- Carries a robot joint's torque, 82 N m peak either way, from drive disc to next link, and strains eight 4 × 2.2 mm shear gauges by at most 1,000 microstrain. Tilting loads must bypass them.
- Depths run from the front face, where the link sits: sixteen M4 screws, 77 circle, 5° + 22.5°k; 3 m6 × 24 dowel, 331.25°, 6 proud.
- Output hub: 87 across, at depth 14; spigot 70.01, 3.2 high; M4 threads for the link screws and, for four M4 × 16 low-head screws (heads 7 × 2.8, below the front face), at 38.75° + 90°k.
- Drive disc: clamps at depth 10.5, 41 across, through a 0.2 diamond-coated friction shim; spigot 25.01 to depth 6.7; M4 on 33 circle, 36°k from 110° and 290° (k = 1 to 4); 4 mm dowels at 110°, 290°.
- Gauge board: 68 across, underside at 1.5; rubber ring 61.8/39.2 to depth 3; wires rise at 20° + 90°k.
- 17 mm cable bore; M3 clip screws, 31 circle, ±15° from 110° and 290°; 1.2 mm lead from radius 22.5, 56°, into the bore.
- 3,000 yearly.

The gauges must see all of the torque and little else, so a hub and a rim are joined only by four beams, one under each place where wires rise. The link's screws clamp the rim straight to the output hub, and tilt stays out of the beams.

Each beam is 9 wide and 7.5 thick and takes 82 / (4 × 0.02525) = 812 N. An 8 × 6 pocket leaves a 1.2 mm web for two gauges. Shear there is 812 × 47.6 / (342 × 1.2) = 94 MPa, about 610 microstrain along the grids.

Stainless 420 at 34 HRC stays elastic at that stress and needs no coating. The blank is turned from bar; well, windows and pockets are milled from the front. After hardening, both pilots are ground in one chucking, since they centre hub and disc on each other.

The dowel hole grips for only 6 mm and is relieved behind, which leaves a short length to grind. A slot open to the back lets the lead be laid in.

The part in build123d (millimetres):

```python
"""Sensor flange. Torque sensor: the gear drives the hub, four beams drive the rim, the rim carries the next link."""

import math
from build123d import *

EDGE = 0.3  # edge break
LEAD_IN = 0.5
ROUND, CAST_R = "round", 1  # mark and radius of a blended corner in a turned section; this part's section has none
PITCH = {2: 0.4, 2.5: 0.45, 3: 0.5, 4: 0.7}
CLEAR = {2: 2.2, 2.5: 2.7, 3: 3.4, 4: 4.5}
RUN_OUT = 1.6  # pitches of core hole below a thread
SENSOR_D, SENSOR_T = 87, 14
LINK_PCD = 77
LINK_ANGLES = [5 + 22.5 * k for k in range(16)]
FLANGE_SCREW_ANGLES = [LINK_ANGLES[1] + 11.25 + 90 * k for k in range(4)]
FLANGE_HEAD_D, FLANGE_HEAD_DEEP = 7.5, 2.9
DOWEL_D = 3
DOWEL_ANGLE = LINK_ANGLES[14] + 11.25
DOWEL_GRIP, DOWEL_RELIEF_D = 6, 3.2  # the hole grips only at its mouth
BORE, BORE_CHAMFER = 17, 0.4
SENSOR_HUB_D, SENSOR_HUB_SUNK = 39, 0.5
BOARD_RECESS_D, BOARD_SEAT = 68.5, 1.5
BEAM_ANGLES = [20 + 90 * k for k in range(4)]
CLIP_PCD = 31
CLIP_ANGLES = [BEAM_ANGLES[k] + a for k in (1, 3) for a in (-15, 15)]  # M3 for the arm's harness clip
CLIP_THREAD = 4
WELL_D, BEAM_TOP, WEB_BACK = 62, 3, 10.5
BEAM_W, WINDOW_LEDGE, WINDOW_CORNER = 9, 1, 2.5
POCKET_L, POCKET_W, POCKET_CORNER, POCKET_WEB = 8, 6, 1.75, 1.2
GAUGE_R = (SENSOR_HUB_D + WELL_D) / 4
DISC_PCD, DISC_SCREW_ANGLES = 33, [BEAM_ANGLES[k] + 36 * n for k in (1, 3) for n in range(1, 5)]
DISC_THREAD = 5.6
PIN_D = 4
PIN_HOLE_DEEP = 5.2
PIN_ANGLES = BEAM_ANGLES[1::2]
LEAD_ANGLE = BEAM_ANGLES[1] - 54
LEAD_SLOT_W = 2.5
LEAD_SLOT_TOP = 4.5
LEAD_R = 22.5
DISC_PILOT_D, DISC_PILOT_AT, HUB_PILOT_D = 25, -6.5, 70


def polar(radius, angle):
    return radius * math.cos(math.radians(angle)), radius * math.sin(math.radians(angle))


def bolt_circle(pcd, angles):
    return [polar(pcd / 2, a) for a in angles]


def core(size):
    return size - PITCH[size]


def on_front(z, points):
    return [Location((x, y, z)) for x, y in points]


def on_back(z, points):
    return [Location((x, y, z), (180, 0, 0)) for x, y in points]


def around(radius, angles):
    """Places on a circle, each with its x along the radius."""
    return [Rot(Z=a) * Pos(radius, 0) for a in angles]


def broken(corners):
    """The points (r, z) of a section whose corners (r, z, chamfer) are chamfered; a corner (r, z, ROUND) is left to section()."""
    points = []
    for before, (r, z, *cut), after in zip(corners[-1:] + corners, corners, corners[1:] + corners):
        if cut in ([], [ROUND]):
            points.append((r, z))
            continue
        for other in (before, after):
            share = cut[0] / math.dist((r, z), other[:2])
            points.append((r + (other[0] - r) * share, z + (other[1] - z) * share))
    return points


def section(corners):
    """Half section of a round piece."""
    with BuildSketch(Plane.XZ) as sketch:
        with BuildLine():
            Polyline(*broken(corners), close=True)
        make_face()
        if cast := [v for v in sketch.vertices() if any(c[2:] == (ROUND,) and math.dist(c[:2], (v.X, v.Y)) < 0.01 for c in corners)]:
            fillet(cast, CAST_R)
    return sketch.sketch


def band(bore, d, front, back):
    return [(bore / 2, front), (d / 2, front), (d / 2, back), (bore / 2, back)]


def plain_hole(d, depth, mouth=0.2):
    """A hole with a chamfered mouth, at each current place."""
    Cylinder(d / 2, depth, align=(Align.CENTER, Align.CENTER, Align.MAX), mode=Mode.SUBTRACT)
    if mouth:
        Cone(d / 2, d / 2 + mouth, mouth, align=(Align.CENTER, Align.CENTER, Align.MAX), mode=Mode.SUBTRACT)


def tapped_hole(size, depth):
    """A blind thread with the core hole that the tap needs below it."""
    plain_hole(size, depth, 0.1)
    plain_hole(core(size), depth + RUN_OUT * PITCH[size], 0)


SENSOR_SECTION = [  # as turned; the well for the boards is milled
    (BORE / 2, -SENSOR_HUB_SUNK, BORE_CHAMFER), (BOARD_RECESS_D / 2, -SENSOR_HUB_SUNK), (BOARD_RECESS_D / 2, 0, EDGE), (SENSOR_D / 2, 0, 0.6),
    (SENSOR_D / 2, -SENSOR_T, EDGE), (HUB_PILOT_D / 2, -SENSOR_T, LEAD_IN), (HUB_PILOT_D / 2, -WEB_BACK),
    (DISC_PILOT_D / 2, -WEB_BACK, EDGE), (DISC_PILOT_D / 2, DISC_PILOT_AT), (BORE / 2, DISC_PILOT_AT, LEAD_IN)]


def sensor_windows():
    """The four openings that leave the beams standing."""
    with BuildSketch() as windows:
        Circle(WELL_D / 2 - WINDOW_LEDGE)
        Circle(SENSOR_HUB_D / 2 + WINDOW_LEDGE, mode=Mode.SUBTRACT)
        for angle in BEAM_ANGLES[:2]:
            Rectangle(WELL_D, BEAM_W, rotation=angle, mode=Mode.SUBTRACT)
        fillet(windows.vertices(), WINDOW_CORNER)
    return windows.sketch


def gauge_pockets():
    with BuildSketch() as pockets:
        with Locations(around(GAUGE_R, BEAM_ANGLES)):
            RectangleRounded(POCKET_L, POCKET_W, POCKET_CORNER)
    return pockets.sketch


with BuildPart() as flange:
    revolve(section(SENSOR_SECTION), Axis.Z)
    revolve(section(band(SENSOR_HUB_D, BOARD_RECESS_D, 0, -BOARD_SEAT)), Axis.Z, mode=Mode.SUBTRACT)
    revolve(section(band(SENSOR_HUB_D, WELL_D, 0, -BEAM_TOP)), Axis.Z, mode=Mode.SUBTRACT)
    extrude(sensor_windows(), -SENSOR_T, mode=Mode.SUBTRACT)
    extrude(gauge_pockets(), POCKET_WEB - WEB_BACK, mode=Mode.SUBTRACT)
    with BuildSketch(Plane.XY.offset(-LEAD_SLOT_TOP)):
        with Locations(around((BORE / 2 + LEAD_R) / 2, [LEAD_ANGLE])):
            Rectangle(LEAD_R - BORE / 2 + 1, LEAD_SLOT_W)
    extrude(amount=-SENSOR_T, mode=Mode.SUBTRACT)
    with Locations(on_front(0, bolt_circle(LINK_PCD, LINK_ANGLES))):
        plain_hole(CLEAR[4], SENSOR_T)
    with Locations(on_front(0, bolt_circle(LINK_PCD, FLANGE_SCREW_ANGLES))):
        plain_hole(FLANGE_HEAD_D, FLANGE_HEAD_DEEP)
        plain_hole(CLEAR[4], SENSOR_T, 0)
    with Locations(on_front(0, bolt_circle(LINK_PCD, [DOWEL_ANGLE]))):
        plain_hole(DOWEL_D, SENSOR_T)
    with Locations(on_back(-SENSOR_T, bolt_circle(LINK_PCD, [DOWEL_ANGLE]))):
        plain_hole(DOWEL_RELIEF_D, SENSOR_T - DOWEL_GRIP, 0)
    with Locations(on_front(-SENSOR_HUB_SUNK, bolt_circle(CLIP_PCD, CLIP_ANGLES))):
        tapped_hole(3, CLIP_THREAD)
    with Locations(on_back(-WEB_BACK, bolt_circle(DISC_PCD, DISC_SCREW_ANGLES))):
        tapped_hole(4, DISC_THREAD)
    with Locations(on_back(-WEB_BACK, bolt_circle(DISC_PCD, PIN_ANGLES))):
        plain_hole(PIN_D, PIN_HOLE_DEEP)

result = flange.part
```
